Design the large gear that turns the lifting screw of a shelf-carrying vehicle. Heights are from the floor with the lift down.

- It sits on the screw's outer ring: seat 276.9 mm, with a 279 mm shoulder above it at 221 mm.
- The ring has four radial M5 threads at 193 mm, at 15, 75, 255 and 315°.
- Mating pinion: 28 teeth, module 3, 20°, nylon, 210 mm from the axis, toothed from 199 to 298 mm.
- The gear rises 75 mm with the ring and must stay in mesh.
- Torque on the gear: 175 N m either way.
- The pinion's gearbox reaches up to 193 mm, and comes within 168 mm of the axis.
- The shell's underside is at 306 mm.
- Dry running in dusty air; 1,500 a year.

A centre distance of 210 mm with 28 teeth on the pinion leaves 2 × 210/3 - 28 = 112 teeth, a ratio of 4:1.

The teeth are 20 mm wide, from 201 to 221 mm. That clears the gearbox by 8 mm when lowered, and keeps the full width on the pinion when raised. The tooth force is 175/0.168 = 1,042 N, or about 39 MPa at the tooth root, which A356 bears.

Below the teeth a hub of 293 mm diameter goes down beside the gearbox. It takes the four countersunk M5 screws, which enter from outside and end just below its face. Each carries 175/(4 × 0.1385) = 316 N.

The blank is a sand-cast ring, which saves cutting a 342 mm disc hollow. It is milled on top, bore and tip circle, then hobbed. Four 6.6 mm holes between hub and teeth bolt it to the fixture for this. The hub's outside stays as cast. An upright wall would drag in the sand, so it has 1.5° of draft, from 293 mm at its foot to 293.8 mm under the teeth.

The part in CadQuery (millimetres):

```python
"""Ring gear."""

import math
import cadquery as cq


def polar(r, degrees):
    return r * math.cos(math.radians(degrees)), r * math.sin(math.radians(degrees))


MODULE = 3
GEAR_TEETH = 112
BACKLASH = 0.25
GEAR_SEAT_D = 277
GEAR_HUB_D = 293
GEAR_Z = 185
GEAR_HUB_H = 16
DRAFT = 1.5  # of the hub's outside, which stays as cast
GEAR_W = 20
GEAR_SCREW_ANGLES = [15, 75, 255, 315]
GEAR_TOOLING = [polar(155.5, 90 * k + 45) for k in range(4)]
CLEAR = {3: 3.4, 4: 4.5, 5: 5.5, 6: 6.6, 8: 9, 10: 11}


def countersunk(body, plane, d, depth):
    """Clearance hole and seat of an ISO 10642 screw whose head ends 1 mm below the plane."""
    return body.copyWorkplane(cq.Workplane(plane)).cskHole(CLEAR[d], 2 * (1.12 * d + 1), 90, depth=depth + 1)


def gear_outline(teeth, z):
    """Involute spur teeth of 20 degrees, one on +x."""
    pitch = MODULE * teeth / 2
    base, root, tip = polar(pitch, 20)[0], pitch - 1.25 * MODULE, pitch + MODULE

    def involute(r):
        return math.sqrt((r / base) ** 2 - 1) - math.acos(base / r)

    def at(r, s, k):
        half = (math.pi * MODULE / 2 - BACKLASH) / (2 * pitch) + involute(pitch) - involute(r)
        return polar(r, 360 * k / teeth + s * math.degrees(half))

    outline = cq.Workplane("XY", origin=(0, 0, z)).moveTo(*at(root, -1, 0))
    for k in range(teeth):
        if k > 0:
            outline = outline.lineTo(*at(root, -1, k))
        outline = (
            outline.threePointArc(at(pitch, -1, k), at(tip, -1, k))
            .lineTo(*at(tip, 1, k))
            .threePointArc(at(pitch, 1, k), at(root, 1, k))
        )
    return outline.close()


def facing(angle, z, r):
    """A plane at radius r whose normal points outward at that angle about the lift axis; its y is up."""
    x, y = polar(1, angle)
    return cq.Plane(origin=(r * x, r * y, z), xDir=(-y, x, 0), normal=(x, y, 0))


hub_top_r = GEAR_HUB_D / 2 + GEAR_HUB_H * math.tan(math.radians(DRAFT))
hub = (
    cq.Workplane("XZ")
    .polyline([
        (0, GEAR_Z),
        (GEAR_HUB_D / 2, GEAR_Z),
        (hub_top_r, GEAR_Z + GEAR_HUB_H),
        (0, GEAR_Z + GEAR_HUB_H),
    ])
    .close()
    .revolve(360, (0, 0, 0), (0, 1, 0))
)

gear = (
    gear_outline(GEAR_TEETH, GEAR_Z + GEAR_HUB_H)
    .extrude(GEAR_W)
    .union(hub)
    .faces("<Z").workplane(origin=(0, 0, 0))
    .hole(GEAR_SEAT_D)
)
# the bore's top edge
gear = gear.faces(">Z").edges("%CIRCLE").edges(cq.selectors.RadiusNthSelector(-1)).chamfer(0.5)
gear = gear.faces(">Z").workplane(origin=(0, 0, 0)).pushPoints(GEAR_TOOLING).hole(CLEAR[6])

for angle in GEAR_SCREW_ANGLES:
    gear = countersunk(gear, facing(angle, GEAR_Z + GEAR_HUB_H / 2, GEAR_HUB_D / 2 + 1), 5, 9)

result = gear
```
